A robot's forearm drive sits inside the cast sleeve below the elbow, and this part fixes it there. The sleeve is 70 mm outside and 63 mm inside, and its mouth is opened to 65 mm for a depth of 6 mm. Nothing may stand out beyond the mouth except the drive's output.

The drive is 62 mm in diameter with a 47 mm spigot 2 mm long and four M3 screws on a 56 mm circle, which are driven from the mouth. Its 42 mm output turns inside the spigot, with its face 7 mm in front of the drive's seating face and 1 mm beyond the mouth. It gives 37 N m at peak, and the loaded forearm adds up to 48 N m of bending. Drive and part must come out together for repair. We make 600 a year.

There is no room for a flange outside the sleeve, so the part is a flat ring that drops into the 65 mm mouth and rests on its shoulder. It is 6 mm thick, which leaves the drive's output 1 mm proud.

The ring is turned from 6061-T6 bar. The outside has 0.03 mm of play in the sleeve, and the bore is a 47 mm H7 seat for the drive. The four drive screws are sunk 3 mm so that their heads end flush with the face.

Eight M3 threads enter from the rim, at mid-thickness, for screws through the sleeve's wall. Peak torque puts 37 / 0.0325 / 8 = 142 N on each, and the bending up to 48 / 0.0325 / 4 = 369 N at right angles to it, together 396 N. At a friction of 0.15 the joint holds that without slipping if each screw is tightened to 2.7 kN, which an M3 screw of class 10.9 bears. The threads sit 22.5° to either side of the drive screws, so the holes don't meet, and their 6.5 mm depth stops short of the bore. With these eight screws out, ring and drive slide out as a unit.

The part in CadQuery (millimetres):

```python
"""Forearm ring. The origin is on the elbow's axis, 135 mm above the sleeve's mouth, which looks down."""

import cadquery as cq

LEAD_IN = 0.3
SLIP = 0.03
PITCH = {2.5: 0.45, 3: 0.5, 4: 0.7, 5: 0.8, 6: 1.0, 8: 1.25}
CLEAR = {2.5: 2.9, 3: 3.4, 4: 4.5, 5: 5.5, 6: 6.6, 8: 9.0}
HEAD = {2.5: 4.5, 3: 5.5, 4: 7.0, 5: 8.5, 6: 10.0, 8: 13.0}  # ISO 4762
HEAD_ROOM = 0.6  # a counterbore over its head

# the size 17 drive
PLATE = 6
SEAT = 47
PCD, COUNT, M = 56, 4, 3  # bolt circle, screws, thread

FOOT = -135
RING_D = 65
RING_SCREWS = 8
RING_SCREW_Z = -132
DEPTH = 6.5  # of the threads; they are drilled three pitches deeper

# The ring, with the H7 pilot bore for the drive's housing
mount = (
    cq.Workplane("XY", origin=(0, 0, FOOT))
    .circle((RING_D - SLIP) / 2)
    .extrude(PLATE)
    .edges("%CIRCLE")
    .chamfer(LEAD_IN)
    .faces(">Z")
    .workplane()
    .hole(SEAT)
    .faces(">Z")
    .edges(cq.selectors.RadiusNthSelector(0))
    .chamfer(LEAD_IN)
)

# Clearance holes for the drive's screws, counterbored from below
mount = (
    mount.faces("<Z")
    .workplane()
    .polarArray(PCD / 2, 180 / COUNT, 360, COUNT)
    .cboreHole(CLEAR[M], HEAD[M] + HEAD_ROOM, M)
)

# Blind threads around the rim
thread = (
    cq.Workplane("YZ", origin=(RING_D / 2, 0, RING_SCREW_Z))
    .circle(M / 2)
    .extrude(-DEPTH)
    .union(
        cq.Workplane("YZ", origin=(RING_D / 2, 0, RING_SCREW_Z))
        .circle((M - PITCH[M]) / 2)
        .extrude(-DEPTH - 3 * PITCH[M])
    )
)
for k in range(RING_SCREWS):
    mount = mount.cut(thread.rotate((0, 0, 0), (0, 0, 1), 360 * (k + 0.5) / RING_SCREWS))

result = mount
```
